The hook of a basin wrench swings on this pivot, between two ears of the fixed jaw. The pivot is fitted once the hook is in place, and never taken out.

Positions are along the pivot's axis, from the jaw's mid-thickness.

- Ears: from 5.8 to 8 mm on each side. One has a 6.1 mm hole, the other a 4.1 mm hole. Their outer faces are flat to a radius of 4.2 mm.
- Hook's lug: 11.3 mm thick, with a 6.2 mm bore. It must still swing freely after the pivot is closed, so the ears may not be drawn together.
- Load: the hook pulls square to the axis with up to 2600 N, shared by both ears.
- It may stand no more than 1.5 mm above either ear, as the jaws have to lie close under a basin.
- Damp surroundings.
- 50,000 a year, with no fitting by hand.

Closing a plain rivet would pull the ears onto the lug, so this one has a shoulder. Its 6 mm shank runs through the first ear and the lug and ends at 5.8 mm, against the inside of the second ear. Only a 4 mm tail goes on through. When the tail is spun over, that ear is clamped between the new head and the shoulder, and the slot keeps its width.

The tail is the weakest section. Half the pull gives 1300 / 12.6 = 103 MPa of shear. Even the whole 2600 N would give only 207 MPa.

The piece is cold headed from 23MnB4, which is soft enough to form and to spin over, and nickel plated before assembly. The made head is 8 mm across and sits within the ear's flat face. The spun head is 6 mm across. Both are low domes, 1.2 mm high. A 0.2 mm chamfer on the shoulder leads the shank into the first ear and the lug.

The model, in FreeCAD:

```python
"""Rivet."""

import math

import FreeCAD as App
import Part
from FreeCAD import Vector

HEEL_T = 16
SLOT_W = 11.6
RIVET_D, RIVET_TAIL_D, RIVET_HEAD_D, RIVET_CHAMFER = 6, 4, 8, 0.2
DOME_D, DOME_H, DOME_RIM = 6, 1.2, 0.6

seat, shoulder, r, tail = HEEL_T / 2, SLOT_W / 2, RIVET_D / 2, RIVET_TAIL_D / 2


def dome_point(rim_r):
    """Point on a dome, halfway out to its rim: radius and height above the seat."""
    rise = DOME_H - DOME_RIM
    sphere_r = (rim_r**2 + rise**2) / (2 * rise)
    x = rim_r / 2
    return x, DOME_H - sphere_r + math.sqrt(sphere_r**2 - x**2)


head_x, head_h = dome_point(RIVET_HEAD_D / 2)
tail_x, tail_h = dome_point(DOME_D / 2)

bottom = Vector(0, 0, -seat - DOME_H)
top = Vector(0, 0, seat + DOME_H)
side = [
    Vector(RIVET_HEAD_D / 2, 0, -seat - DOME_RIM),
    Vector(RIVET_HEAD_D / 2, 0, -seat),
    Vector(r, 0, -seat),
    Vector(r, 0, shoulder - RIVET_CHAMFER),
    Vector(r - RIVET_CHAMFER, 0, shoulder),
    Vector(tail, 0, shoulder),
    Vector(tail, 0, seat),
    Vector(DOME_D / 2, 0, seat),
    Vector(DOME_D / 2, 0, seat + DOME_RIM),
]

head_dome = Part.Arc(bottom, Vector(head_x, 0, -seat - head_h), side[0]).toShape()
tail_dome = Part.Arc(side[-1], Vector(tail_x, 0, seat + tail_h), top).toShape()
axis = Part.LineSegment(top, bottom).toShape()

profile = Part.Wire([head_dome] + Part.makePolygon(side).Edges + [tail_dome, axis])
result = Part.Face(profile).revolve(Vector(0, 0, 0), Vector(0, 0, 1), 360)
Part.show(result)
```
